Pruning shears need something to hold them shut in a pocket, worked by the thumb of the hand that holds them.

Datum: the centre of a 3.5 mm rivet through a 4 mm thick lug on one lever; x to the jaws, y to the other lever. The rivet has room for 1.2 mm on each side of the lug, plus 0.5 mm of play. The other lever has a catch 3 mm thick, in line with the lug. Its notch floor is at y = 12.15, about 1.2 mm to the handle side of the rivet, behind a rounded lip about 0.7 mm high. A spring pulls the levers apart with 22 N here. An extra squeeze brings them up to 1.5 mm closer, to free the latch.

Released, it swings 55° toward the handle ends, meets a rib, and must stay there while the user works. It gets wet and sappy. 100,000 a year.

One piece of 1.2 mm stainless spring wire does the whole job: a narrow U with an eye on each leg. It needs no plating, and a wire former makes it in one go.

The loop is 4 mm wide inside, which leaves 0.5 mm on each side of the 3 mm catch. Straight legs of 10 mm and the round end put the wire on the notch floor with the loop leaning 6°. The eyes are 3.8 mm inside, free on the 3.5 mm rivet, and stay open at 295°, so nothing has to be joined.

Each leg carries 11 N, up to 2.5 mm off the rivet's centre. That is 27 N·mm on a section modulus of 0.17 mm³, or about 160 MPa, which is little for spring wire.

To keep it parked, the loop is bent 6° further than it sits, so its eyes pinch the lug. That friction is light and has to be tested.

CAD program (CadQuery, mm):

```python
"""Latch. Two eyes about z, and the loop between them toward +y.

Drawn upright and without its extra bend; in place it leans 6° toward the jaws.
"""

import math

import cadquery as cq

LUG_T = 4
WIRE = 1.2
EYE_R = 2.5
EYE_ANGLE = 295
LEG = 10
LATCH_BITE = 0.02  # each eye is drawn this far into the lug that it presses on
LOOP_R = (LUG_T + WIRE) / 2 - LATCH_BITE


def eye_point(angle, z):
    """The point of an eye at this many degrees from its leg."""
    a = math.radians(180 + angle)
    return cq.Vector(EYE_R * math.cos(a), EYE_R * math.sin(a), z)


# from the tip of the upper eye, round the loop, to the tip of the lower eye
tip, middle, foot = (eye_point(a, LOOP_R) for a in (EYE_ANGLE, EYE_ANGLE / 2, 0))
low_tip, low_middle, low_foot = (eye_point(a, -LOOP_R) for a in (EYE_ANGLE, EYE_ANGLE / 2, 0))
top = cq.Vector(-EYE_R, LEG, LOOP_R)
bend = cq.Vector(-EYE_R, LEG + LOOP_R, 0)
bottom = cq.Vector(-EYE_R, LEG, -LOOP_R)

path = cq.Wire.assembleEdges(
    [
        cq.Edge.makeThreePointArc(tip, middle, foot),
        cq.Edge.makeLine(foot, top),
        cq.Edge.makeThreePointArc(top, bend, bottom),
        cq.Edge.makeLine(bottom, low_foot),
        cq.Edge.makeThreePointArc(low_foot, low_middle, low_tip),
    ]
)

tip_plane = cq.Plane(origin=tip, xDir=(0, 0, 1), normal=(tip.y, -tip.x, 0))
result = cq.Workplane(tip_plane).circle(WIRE / 2).sweep(path)
```
